- Carries a robot's forearm from one side of its elbow. 40 a year.
- Datum: elbow axis (x, outward positive), arm's middle plane (x 0), forearm hanging, y rearward.
- Elbow output: hub 47 mm across, face at x 41 with a central recess 16 across and 2.5 deep, eight M4 on a 32 mm circle, one 4 mm dowel.
- A fixed flange, 95 across, stands round it up to x 39.
- Elbow shell: 100 across, x −26 to 26; the fork swings forward round it by 135 degrees, toward the neck on the shell's top, whose front is at y −17.
- Forearm actuator: axis at x 0, y 12; output 36 across, face 64 below the elbow axis, six M4 on a 26 mm circle.
- The forearm's tube turns 67 below. Its 4 mm pin, at 32 mm radius, stands 4 mm up and must be stopped 153 degrees each way.
- Outside: a trim ring of 94 mm bore, 9 wide, and an end cap with a central M4 screw.
- Load: 26.4 N m in any direction: 22 from the level arm with its payload, and a fifth more at its highest acceleration.

The forearm hangs under the shell but is held only from its side, so the fork is a disc, a neck and a foot. A joint between them would sit where the bending is worst, so I mill all three from one block of 6061.

The disc's web is 5 mm thick on the hub. A thin skirt of 95.8 mm bore clears the fixed flange. The neck is 19.5 mm thick and runs out to x 46. A neck that ends at x 42 overlaps the solid disc by only 2.5 mm, and between the skirt's inner corner and the neck's outer one the metal is then 3.3 mm thick. At worst it bends as a flat strip 63 wide: 26,400 / 112 = 236 MPa, too near the 276 at which 6061-T6 yields. At x 46 the disc's full 6.5 mm takes the load: 26,400 / 444 = 60 MPa. The arm's cable beside the neck has to bow 2 mm further out for this, which I ask of the cable's designer.

The foot's top is hollowed to 101.2 mm, 0.6 mm off the shell. Where it leaves the neck it is at least 12 mm high and 63 wide: 26,400 / 1,512 = 17 MPa. The inner corners see more, an estimated 90 MPa, still to be tested.

Underneath, a rebate 3.4 mm deep lets the pin run round, and the lug left standing in it stops the pin. A spigot of 93.9 mm outside takes ring and cap.

The model, in FreeCAD:

```python
"""Left elbow fork."""

import math
import FreeCAD as App
import Part
from FreeCAD import Vector

SLIP = 0.1
PIN_D, PIN_PLAY, PIN_SLOT, OVERRUN = 4, 0.1, 5, 3  # dowels that clock and stop the joints; a stop lies 3 degrees past its range
HUB_D = 47
HUB_PCD = 32
HUB_SPIGOT = 1.5
HUB_DOWEL_R = 18.5
FLANGE_D = 95
ELBOW_OFFSET = 12
BARREL_D = 100
ELBOW_FACE = 41
RING_W = 9
ELBOW_HALF = 26
ELBOW_FOOT = 66
ELBOW_RING_X = 48
ELBOW_ENDS = (-68, 75)
FORK_NECK_X, FORK_HEEL, SADDLE_D = 46, 28, BARREL_D + 1.2  # the elbow fork's neck meets its disc's full thickness, and its foot ends on the neck, clear of the thin skirt
CUTTER_R = 6.5  # inside corners, a little wider than the 6 mm radius of a 12 mm end mill
OUTPUT_D = 36
OUTPUT_PCD = 26
LINK_STOP_R = 32
TURN_RANGE = 150
X, Y, Z = Vector(1, 0, 0), Vector(0, 1, 0), Vector(0, 0, 1)
M4_CLEARANCE = 4.5
SINK, DRILL_POINT = 2.24, 0.3
STOP_DEPTH = 3.4


def round_bar(d, span, way=X, at=Vector(0, 0, 0)):
    """A cylinder over a span along an axis through a point."""
    return Part.makeCylinder(d / 2, span[1] - span[0], at + way * span[0], way)


def barrel_with_neck(y, top):
    """The barrel's circle with a neck between y, up to top, blended in by the cutter's radius."""
    r, up = BARREL_D / 2, math.copysign(1, top)
    centres = [Vector(0, v, up * math.sqrt((r + CUTTER_R) ** 2 - v ** 2)) for v in (y[0] - CUTTER_R, y[1] + CUTTER_R)]
    on_barrel = [c * (r / c.Length) for c in centres]
    on_neck = [Vector(0, v, c.z) for v, c in zip(y, centres)]
    blends = []
    for a, b, c in zip(on_barrel, on_neck, centres):
        inward = a + b - c * 2
        blends.append(Part.Arc(a, c + inward * (CUTTER_R / inward.Length), b).toShape())
    barrel = Part.Arc(on_barrel[0], Vector(0, 0, -up * r), on_barrel[1]).toShape()
    neck = Part.makePolygon([on_neck[1], Vector(0, y[1], top), Vector(0, y[0], top), on_neck[0]])
    return Part.Face(Part.Wire([barrel, blends[1], *neck.Edges, blends[0]]))


def plug_hole(at, d=3, length=6, pitch=0.5, well=1):
    """A countersunk, tapped hole that runs from a point toward +y."""
    head, core = SINK * d, d - pitch
    tapped, drilled = length + 1.5 * pitch, length + 3.2 * pitch
    corners = [(0, -well), (head, -well), (head, 0), (d, (head - d) / 2), (d, tapped),
               (core, tapped), (core, drilled), (0, drilled + DRILL_POINT * core)]
    points = [at + Vector(c[0] / 2, c[1], 0) for c in corners]
    return Part.Face(Part.makePolygon(points + points[:1])).revolve(at, Y, 360)


rim, foot, y = ELBOW_HALF + 0.5, ELBOW_FOOT / 2, (-18, ELBOW_OFFSET + ELBOW_FOOT / 2)

heel = Part.makeBox(rim + foot, y[1] - y[0], FORK_HEEL, Vector(-foot, y[0], -ELBOW_FOOT))
heel = heel.makeFillet(foot - 3, [
    e for e in heel.Edges
    if abs(e.CenterOfMass.x + foot) < 1e-3 and abs(e.CenterOfMass.z + ELBOW_FOOT - FORK_HEEL / 2) < 1e-3
])
heel = heel.cut(round_bar(SADDLE_D, (-BARREL_D, BARREL_D)))
heel = heel.cut(Part.makeBox(2 * foot, -y[0], SADDLE_D / 2, Vector(-foot, y[0], -SADDLE_D / 2)))

neck = barrel_with_neck(y, -ELBOW_FOOT).translated(X * rim).extrude(X * (FORK_NECK_X - rim))
fork = heel.multiFuse([
    neck,
    round_bar(BARREL_D, (FORK_NECK_X, ELBOW_RING_X)),
    round_bar(94 - SLIP, (ELBOW_RING_X, ELBOW_RING_X + RING_W + 3)),
]).removeSplitter()

for bore in (
    round_bar(FLANGE_D + 0.8, (rim, ELBOW_FACE - HUB_SPIGOT)),
    round_bar(HUB_D, (rim, ELBOW_FACE)),
    round_bar(89, (ELBOW_FACE + 5, ELBOW_ENDS[1])),
):
    fork = fork.cut(bore)

forearm_roll_at = Vector(0, ELBOW_OFFSET, 2 - ELBOW_FOOT)
fork = fork.cut(round_bar(OUTPUT_D, (-2, 0), Z, forearm_roll_at))
fork = fork.cut(round_bar(40, (5, 40), Z, forearm_roll_at))

# the forearm's stop pin runs round it and meets the lug
rebate = Part.makeCylinder(BARREL_D * 0.6, STOP_DEPTH).cut(Part.makeCylinder(LINK_STOP_R - PIN_SLOT / 2, STOP_DEPTH))
lug = LINK_STOP_R * math.sin(math.radians(TURN_RANGE + OVERRUN)) - PIN_SLOT / 2
lug_top = 2.7 * LINK_STOP_R
lug_outline = Part.makePolygon([
    Vector(lug - 5, 0, 0),
    Vector(lug + 10, lug_top, 0),
    Vector(-lug - 10, lug_top, 0),
    Vector(5 - lug, 0, 0),
    Vector(lug - 5, 0, 0),
])
lug_block = Part.Face(lug_outline).extrude(Z * STOP_DEPTH)
lug_block.rotate(Vector(0, 0, 0), Z, -45)
rebate = rebate.cut(lug_block)
rebate = rebate.makeFillet(PIN_SLOT / 2, [
    e for e in rebate.Edges
    if abs(e.CenterOfMass.z - STOP_DEPTH / 2) < 1e-3
    and math.hypot(e.CenterOfMass.x, e.CenterOfMass.y) < LINK_STOP_R
    and min(e.CenterOfMass.x, e.CenterOfMass.y) > 1
])
fork = fork.cut(rebate.translated(Vector(0, ELBOW_OFFSET, -ELBOW_FOOT)))

# the dowel clocks the link on the hub, and so keeps the output encoder's zero
through_disc = (ELBOW_FACE - 1, ELBOW_FACE + 6)
a = math.radians(22.5)
holes = [round_bar(PIN_D + PIN_PLAY, through_disc, X, Vector(0, HUB_DOWEL_R * math.cos(a), -HUB_DOWEL_R * math.sin(a)))]
for k in range(8):
    a = math.radians(k * 360 / 8)
    holes.append(round_bar(M4_CLEARANCE, through_disc, X, Vector(0, math.cos(a), math.sin(a)) * (HUB_PCD / 2)))
holes.append(round_bar(4, through_disc))
holes.append(plug_hole(Vector(ELBOW_FACE + 2.5, -BARREL_D / 2, 0)))
for k in range(6):
    a = math.radians(k * 360 / 6)
    spot = forearm_roll_at + Vector(math.cos(a), math.sin(a), 0) * (OUTPUT_PCD / 2)
    holes.append(round_bar(M4_CLEARANCE, (-1, 6), Z, spot))
for hole in holes:
    fork = fork.cut(hole)

result = fork.removeSplitter()
Part.show(result)
```
